- Needed: a fixed index for reading the angle of a rotary table's faceplate, to one degree.
- Datum: the rotary axis and the flat deck of the cast head, on which the pointer stands. The deck can be tapped.
- The faceplate's rim has a radius of 80 mm. It starts 5 mm above the deck and ends 35 mm above it.
- The degree marks are on the rim, 1.4 mm apart. The short ones end 7.5 mm above the deck.
- A cast collar round the axis stands in between: 4 mm high, 81.5 mm in radius at its foot.
- The faceplate turns endlessly and must never touch the pointer. Work may overhang the rim, so stay below the faceplate's top.
- No working load, but flood coolant, chips and wiping by hand.
- Yearly need: 200.

The pointer has to reach over a 4 mm collar and end close to marks that are only 2.5 mm high. A strip with one 45 degree bend does this. Its foot lies flat on the deck, and its tip rises to about 7 mm, within the height of the short marks.

- The tip stays 1.1 mm off the rim, so the faceplate runs free while the eye can still line up tip and mark.
- The tip narrows to 0.8 mm. That is less than the 1.4 mm between marks, so it never covers two.
- Two M3 screws, 7 mm apart, keep the pointer from turning on the deck. The 15 mm wide foot leaves 2.3 mm of metal beside each hole.

It is laser cut from 1 mm stainless 304 and bent. Stainless needs no paint in coolant, and paint would soon wear off a tip this fine.

The part in OpenSCAD (millimetres):

```openscad
// Pointer. The origin is midway between the screws, on top of the foot:
// 95 mm from the rotary axis, which lies toward -x, and 1 mm above the deck.

$fn = 96;
eps = 0.01;

POINTER_FOLD = [[6, -0.5], [-7, -0.5], [-13.5, 6]];  // middle line of the sheet, x and z
POINTER_W = 15;
POINTER_TAPER = 3;
POINTER_T = 1;
BEND_R = 1;  // inside the bend
TIP_HALF = 0.4;

SCREW_HOLE = 3.4;  // clearance for M3
SCREW_SPACING = 7;

root = POINTER_FOLD[1];
tip = POINTER_FOLD[2];
reach = norm(tip - root);
half = POINTER_W / 2;
rise = atan2(tip.y - root.y, root.x - tip.x);

function arc(centre, r, from, to, steps = 12) =
    [for (i = [0:steps]) let (t = from + (to - from) * i / steps) centre + r * [cos(t), sin(t)]];

// A strip of sheet, bent along its middle line.
module folded() {
    middle_r = BEND_R + POINTER_T / 2;
    centre = root + middle_r * [tan(rise / 2), 1];
    across = POINTER_T / 2 * [sin(rise), cos(rise)];
    start = POINTER_FOLD[0];

    rotate([90, 0, 0])
        linear_extrude(POINTER_W, center = true)
            polygon(concat(
                [start - [0, POINTER_T / 2]],
                arc(centre, BEND_R + POINTER_T, 270, 270 - rise),
                [tip - across, tip + across],
                arc(centre, BEND_R, 270 - rise, 270),
                [start + [0, POINTER_T / 2]]
            ));
}

module taper_cut() {
    translate([root.x, 0, root.y])
        rotate([0, rise - 180, 0])
            linear_extrude(2 * POINTER_T, center = true)
                for (side = [0, 1])
                    mirror([0, side])
                        polygon([
                            [POINTER_TAPER, half],
                            [reach, TIP_HALF],
                            [reach + 1, TIP_HALF],
                            [reach + 1, half + 1],
                            [POINTER_TAPER, half + 1]
                        ]);
}

difference() {
    folded();
    taper_cut();
    for (y = [-1, 1] * SCREW_SPACING / 2)
        translate([0, y, -POINTER_T - eps])
            cylinder(d = SCREW_HOLE, h = POINTER_T + 2 * eps);
}
```
